A spacecraft battery needs a cover that also locates the tops of its walls. Datum: the centre of the cover's underside.

It rests on four 8 mm round spacers at x ±52, y ±52, with an M4 screw through each from above. Four wall plates, 4 mm thick and 117 mm apart inside, reach 1.6 mm above the datum. They must not carry the cover. A wall weighs 0.11 kg, so at 15 g it pushes sideways with 16 N, half of it here.

A 15-way D-sub connector on the board below is centred at x 0, y 38. Its flange lies 0.5 mm under the datum. Its jack posts measure 38.1 mm over their outsides, and its metal shell is 9.0 mm wide with the plug's shell round it. The mating plug's body, 39 × 15 mm, comes down to 5.7 mm above the datum.

Air must escape during the ascent. We build one a year.

The plug sets the thickness: its body stops 5.7 mm above the underside, so a 5 mm plate clears it by 0.7 mm and the connector can seat fully. The plate is aluminium 6061, milled, 132 mm square.

A groove in the underside takes the wall tops. It is 2 mm deep where the walls reach only 1.6, so the cover bears on its spacers and the walls stay loose in height. It is 4.3 mm wide for 4 mm walls, with a 3.2 mm relief in each corner for their square ends. The 3 mm left above it has only 8 N a wall to hold.

The connector's window is 40.3 × 11 mm, about 1.1 mm clear at the ends of the jack posts and 1.0 mm beside the plug's shell. That gap and a 4 mm hole in the middle let the air out. The M4 screws are countersunk from above, and their heads stay inside the groove's line.

CAD program (FreeCAD, mm):

```python
"""Battery lid."""

import FreeCAD as App
import Part
from FreeCAD import Vector

CLEARANCE = {3: 3.4, 4: 4.5, 5: 5.5, 6: 6.6, 8: 8.5}
SINK = 2.24  # ISO 10642: the head's diameter over the thread's
PILLAR_AT = 52
CASE = 132
CASE_RADIUS = 4
CASE_LID_T = 5
CASE_INSIDE, CASE_WALL, GROOVE_DEPTH, GROOVE_PLAY, GROOVE_RELIEF = 117, 4, 2, 0.15, 3.2
CASE_VENT = 4
BATTERY_SOCKET = (0, 38)
DSUB = {25: (47.04, 38.4), 15: (33.32, 24.7), 9: (24.99, 16.3)}
WINDOW_W = 11


def four(x, y):
    return [(-x, -y), (x, -y), (x, y), (-x, y)]


PILLARS = four(PILLAR_AT, PILLAR_AT)


def block(length, width, height):
    return Part.makeBox(length, width, height, Vector(-length / 2, -width / 2, 0))


def rounded_block(length, width, height, radius):
    box = block(length, width, height)
    return box.makeFillet(radius, [e for e in box.Edges if e.BoundBox.ZLength > height / 2])


def countersunk(d, depth, x, y):
    hole_r, head_r = CLEARANCE[d] / 2, SINK * d / 2
    sink = head_r - hole_r
    hole = Part.makeCylinder(hole_r, depth, Vector(x, y, 0))
    head = Part.makeCone(hole_r, head_r, sink, Vector(x, y, depth - sink))
    return hole.fuse(head)


def wall_groove():
    inner, outer = CASE_INSIDE - 2 * GROOVE_PLAY, CASE_INSIDE + 2 * (CASE_WALL + GROOVE_PLAY)
    ring = block(outer, outer, GROOVE_DEPTH).cut(block(inner, inner, GROOVE_DEPTH))
    at = (outer - 1) / 2
    relief = Part.makeCylinder(GROOVE_RELIEF / 2, GROOVE_DEPTH, Vector(-at, -at, 0))
    reliefs = [relief.rotated(Vector(0, 0, 0), Vector(0, 0, 1), a) for a in (0, 90, 180, 270)]
    return ring.multiFuse(reliefs).removeSplitter()


def window(ways):
    return rounded_block(DSUB[ways][0] + 7, WINDOW_W, CASE_LID_T, 3)


opening = window(15).translated(Vector(*BATTERY_SOCKET, 0))
part = rounded_block(CASE, CASE, CASE_LID_T, CASE_RADIUS)
part = part.cut(Part.makeCylinder(CASE_VENT / 2, CASE_LID_T))
part = part.cut(opening)
part = part.cut(wall_groove())
for x, y in PILLARS:
    part = part.cut(countersunk(4, CASE_LID_T, x, y))

result = part.removeSplitter()
Part.show(result)
```
